Design the road wheel for a 140 g classroom car that runs on smooth floors. The same wheel goes on all four corners. Distances in mm from the end of the axle.

- Axle: plain 2 mm steel wire with a 0.3 chamfer, its centre 20.5 above the floor. The wheel must stop at a definite depth and stay on without further parts.
- Room: 25 inboard and 10 outboard of the axle's end. The deck is 31 above the axle's centre.
- Loads: 12.5 N upward from the floor, 20 N inward on the hub from a fingertip, and up to 4.6 mN m of drive.
- Salt water drips on it.
- The press takes parts up to 60 across.
- Yearly need: 80,000.

At 80,000 a year a mould pays, and polypropylene stands salt water and gives enough for a push fit. The axle height fixes the diameter at 41 mm.

The wheel is a cup, 18 mm wide and open inward, so one core forms the inside, hub and bore. Under its ribs and lugs the tyre wall is 1.3 to 2 mm thick, and the face is 1.8 mm. Six 1 mm webs tie the hub to the spokes.

The bore is 1.94 mm and grips the last 5 mm of wire. Ahead of that it widens to 2.6 mm, so the axle finds its way in and only the deep end rubs. A 2.5 mm floor stops the wire and takes the fingertip's push straight into the axle's end.

The tread is widest 9 mm from the inner edge. The mould parts there, and the surfaces taper away on both sides. Ninety fine ribs and 18 shoulder lugs form the pattern.

The part in build123d (millimetres):

```python
"""Wheel, from its open inner edge (z = 0) to its outboard face (z = 18); the axle's end stops at z = 15.5."""

from math import radians, tan
from build123d import *

WHEEL_D, WHEEL_W = 41, 18
ROD_D = 2
WHEEL_BORE = ROD_D - 0.06
TREAD_R = WHEEL_D / 2
BAND_FROM, BAND_TO = 4.5, 9
BAND_RIBS, BAND_RIB_W, BAND_RIB_H = 90, 0.9, 0.4
LUGS, LUG_ROOT_W, LUG_TIP_W = 18, 3.8, 2.4
LUG_SIDE, LUG_FOOT_R = 17, 15.4
LUG_BEVEL_W, LUG_BEVEL_L, LUG_FOOT_L = 1.2, 3, 0.8
FLUTE_W, FLUTE_DEPTH = 3, 0.3
SIDEWALL, SHOULDER_R = 15.6, 3
RIM_R, FACE_T = 13.2, 1.8
BEAD_W, BEAD_H, BEAD_LEAN = 1.6, 0.8, 0.2
TYRE_WALL = 1.4
SPOKES, SPOKE_W = 6, 2.8
SPOKE_FROM, SPOKE_TO, SPOKE_CORNER = 5.6, 11.3, 0.7
STUD_HOLE, STUD_CIRCLE = 1.4, 8
HEX_OUT, HEX_IN, HEX_DEPTH = 4.2, 2.6, 0.6
HUB_D, HUB_END, HUB_FLOOR = 5, 4, 2.5
HUB_GRIP, HUB_MOUTH, HUB_LEAD = 5, 2.6, 0.6  # the bore grips at its far end; a wider mouth and a cone lead the axle in
WEB_T, WEB_END = 1, 7
DRAFT = 1
HUB_FILLET = 0.5

slope = tan(radians(DRAFT))
band_r = TREAD_R - BAND_RIB_H
edge_r = band_r - BAND_TO * slope
groove_r = band_r - BAND_RIB_H
inside_r = groove_r - TYRE_WALL
under_face, under_wall = WHEEL_W - FACE_T, SIDEWALL - TYRE_WALL
shoulder = (groove_r - (SIDEWALL - BAND_TO) * 2 * slope, SIDEWALL)
haunch = (inside_r - under_wall * slope, under_wall)
lug_l = LUG_SIDE - LUG_BEVEL_L - BAND_TO
hub_root = HUB_D / 2 + (under_face - HUB_END) * slope

with BuildPart() as lug:  # runs from the band over the shoulder on to the sidewall
    with BuildSketch(Plane.XZ):
        Polygon((inside_r + TYRE_WALL / 2, BAND_TO), (TREAD_R, BAND_TO), (TREAD_R - lug_l * 2 * slope, BAND_TO + lug_l),
                (TREAD_R - LUG_BEVEL_W, LUG_SIDE), (LUG_FOOT_R + LUG_FOOT_L, LUG_SIDE), (LUG_FOOT_R, SIDEWALL - TYRE_WALL / 3),
                (inside_r, under_wall - TYRE_WALL / 3), align=None)
    revolve(axis=Axis.Z)
    with BuildSketch(Plane.YZ):
        Polygon((-LUG_ROOT_W / 2, BAND_TO), (LUG_ROOT_W / 2, BAND_TO), (LUG_TIP_W / 2, LUG_SIDE), (-LUG_TIP_W / 2, LUG_SIDE), align=None)
    extrude(amount=WHEEL_D, mode=Mode.INTERSECT)

with BuildPart() as rib:  # one of the fine ribs round the middle of the tread
    with BuildSketch(Plane.XY.offset(BAND_TO)):
        with Locations((TREAD_R, 0)):
            Rectangle(2 * BAND_RIB_H, BAND_RIB_W, align=(Align.MAX, Align.CENTER))
    extrude(amount=BAND_FROM - BAND_TO, taper=DRAFT)

with BuildPart() as flute:  # parts the shallow blocks of the inner edge
    with BuildSketch():
        with Locations((edge_r - FLUTE_DEPTH, 0)):
            Rectangle(FLUTE_W, FLUTE_W, align=(Align.MIN, Align.CENTER))
    extrude(amount=BAND_FROM - FLUTE_DEPTH, taper=DRAFT)

with BuildPart() as web:  # ties the hub to a spoke
    with BuildSketch(Plane.XY.offset(under_face)):
        Rectangle(RIM_R, WEB_T, align=(Align.MIN, Align.CENTER))
    extrude(amount=HUB_END - under_face, taper=DRAFT / 2)
    with BuildSketch(Plane.XZ):
        Polygon((HUB_D / 3, WEB_END), (HUB_D / 2, WEB_END), (RIM_R - WEB_T, under_wall), (RIM_R, under_wall),
                (RIM_R, under_face), (HUB_D / 3, under_face), align=None)
    extrude(amount=WEB_T, both=True, mode=Mode.INTERSECT)

with BuildSketch() as windows:
    Circle(SPOKE_TO)
    RegularPolygon(SPOKE_FROM, SPOKES, major_radius=False, mode=Mode.SUBTRACT)
    with PolarLocations(0, SPOKES):
        Rectangle(RIM_R, SPOKE_W, align=(Align.MIN, Align.CENTER), mode=Mode.SUBTRACT)
    fillet(windows.vertices(), SPOKE_CORNER)

with BuildPart() as wheel:
    with BuildSketch(Plane.XZ) as section:
        Polygon((inside_r, 0), (edge_r, 0), (band_r, BAND_TO), (groove_r, BAND_TO), shoulder,
                (RIM_R + BEAD_W, SIDEWALL), (RIM_R + BEAD_W - BEAD_LEAN, SIDEWALL + BEAD_H), (RIM_R + BEAD_LEAN, SIDEWALL + BEAD_H),
                (RIM_R, WHEEL_W), (0, WHEEL_W), (0, HUB_END), (HUB_D / 2, HUB_END), (hub_root, under_face),
                (RIM_R - TYRE_WALL, under_face), (RIM_R - TYRE_WALL / 2, under_wall), haunch, align=None)
        fillet(section.vertices().sort_by_distance((*shoulder, 0))[0], SHOULDER_R)
        fillet(section.vertices().sort_by_distance((*haunch, 0))[0], SHOULDER_R - TYRE_WALL / 2)
        for corner in ((hub_root, under_face), (RIM_R - TYRE_WALL, under_face)):
            fillet(section.vertices().sort_by_distance((*corner, 0))[0], HUB_FILLET)
    revolve(axis=Axis.Z)
    with PolarLocations(0, LUGS):
        add(lug.part)
        add(flute.part, mode=Mode.SUBTRACT)
    with PolarLocations(0, BAND_RIBS):
        add(rib.part)
    with PolarLocations(0, SPOKES):
        add(web.part)
    with BuildSketch(Plane.XY.offset(WHEEL_W)):
        add(windows.sketch)
        with PolarLocations(STUD_CIRCLE / 2, SPOKES, start_angle=180 / SPOKES):
            Circle(STUD_HOLE / 2)
    extrude(amount=-FACE_T, taper=3 * DRAFT, mode=Mode.SUBTRACT)
    with BuildSketch(Plane.XY.offset(WHEEL_W)):
        RegularPolygon(HEX_OUT / 2, SPOKES, major_radius=False)
        RegularPolygon(HEX_IN / 2, SPOKES, major_radius=False, mode=Mode.SUBTRACT)
    extrude(amount=-HEX_DEPTH, mode=Mode.SUBTRACT)
    with BuildSketch(Plane.XZ):
        floor = WHEEL_W - HUB_FLOOR
        throat = floor - HUB_GRIP - HUB_LEAD
        Polygon((0, HUB_END), (HUB_MOUTH / 2, HUB_END), (HUB_MOUTH / 2 - (throat - HUB_END) * slope, throat),
                (WHEEL_BORE / 2, floor - HUB_GRIP), (WHEEL_BORE / 2, floor), (0, floor), align=None)
    revolve(axis=Axis.Z, mode=Mode.SUBTRACT)

result = wheel.part
```
